- Under a robot's 2 mm sheet roof, this part takes the weight of a camera head and a lidar and passes it to posts below.
- Datum: the camera pedestal's upright axis, at the roof's underside; y points to the rear.
- Six posts with M5 threads: x = ±140, y = −199, −84 and 86. Nothing may stand above the roof's underside.
- Pedestal: six M6 screws from above on a 144 mm circle, two of them on the x axis. Leads pass a 90 mm hole in its middle.
- Lidar base: four M5 screws from above at x = ±54, y = −234 and −116. Its leads come down at y = −185.
- Free room: x up to 165 either side, y from −244, where the roof bends down, to 115.
- Load: 10 kg of head about 320 mm up, and a 200 N push there.
- Dry inside. 50 a year.

A push of 200 N at 320 mm makes 64 N m, which would buckle a 2 mm roof. A 5 mm plate of 5052 right under it spreads that over the six posts. The worst pedestal screw pulls with 64,000 × 72 / (3 × 72²) = 300 N.

Five millimetres also lets the M5 post screws sink flush, with 2 mm of metal left under the countersink, so the roof lies flat. Screws from above need threads below, and the fitter cannot reach there, so the plate has holes for pressed-in nuts: 8.7 mm for M6 and 6.4 mm for M5.

The plate is 308 × 342 mm, 14 mm beyond the posts at the sides and rear. Holes of 90 and 70 mm pass the leads, and two windows between the front posts save weight. It is flat, so it is laser-cut, and only the post holes are drilled and countersunk.

The model, in CadQuery:

```python
"""Roof plate. The pedestal's axis stands at x = 0, y = -116; z = 0 is the plate's underside, and the roof lies on z = 5."""

import cadquery as cq

CLEAR = {2: 2.4, 3: 3.4, 4: 4.5, 5: 5.5, 6: 6.6, 8: 9}  # ISO 273 clearance holes
SUNK_HEAD = {3: (6.72, 2), 4: (8.96, 2.5), 5: (11.2, 3)}  # ISO 10642: head, key
CLINCH = {3: (4.2, 6.3, 1.5), 4: (5.4, 7.9, 2), 5: (6.4, 8.7, 2), 6: (8.7, 11, 4)}  # self-clinching nuts: shank, body, height
RAIL_X = 140
POST_Y = (-315, -200, -30)
ROOF_PLATE_T = 5
LIDAR_Y = -301
PLINTH_Y = -291
PLINTH_SCREW = (54, 59)
PAN_Y = -116
PEDESTAL_PCD = 144
SIDES = (1, -1)

POSTS = [(s * RAIL_X, y) for s in SIDES for y in POST_Y]
PLINTH_SCREWS = [(sx * PLINTH_SCREW[0], PLINTH_Y + sy * PLINTH_SCREW[1]) for sx in SIDES for sy in SIDES]
HEAD_CABLE_HOLE = 90

edge, t = RAIL_X + 14, ROOF_PLATE_T
front, back = POST_Y[0] - 14, POST_Y[-1] + 14

plate = (
    cq.Workplane("XY")
    .polyline([(66, -358), (edge, front), (edge, back), (-edge, back), (-edge, front), (-66, -358)])
    .close()
    .extrude(t)
    .edges("|Z").edges(">X or <X").fillet(10)
    .edges("|Z").edges("<Y").fillet(6)
)

y0, y1 = POST_Y[0] + 19, POST_Y[1] - 20
windows = (
    cq.Workplane("XY")
    .pushPoints([(s * (76 + 126) / 2, (y0 + y1) / 2) for s in SIDES])
    .rect(126 - 76, y1 - y0)
    .extrude(t)
    .edges("|Z").fillet(15)
)

result = (
    plate.cut(windows)
    .faces(">Z").workplane(origin=(0, 0, t))
    .pushPoints([(0, PAN_Y)]).hole(HEAD_CABLE_HOLE)
    .pushPoints([(0, LIDAR_Y)]).hole(70)
    .pushPoints(PLINTH_SCREWS).hole(CLINCH[5][0])
    .pushPoints(POSTS).cskHole(CLEAR[5], SUNK_HEAD[5][0], 90)
    .faces(">Z").workplane(origin=(0, PAN_Y, t))
    .polarArray(PEDESTAL_PCD / 2, 0, 360, 6).hole(CLINCH[6][0])
)
```
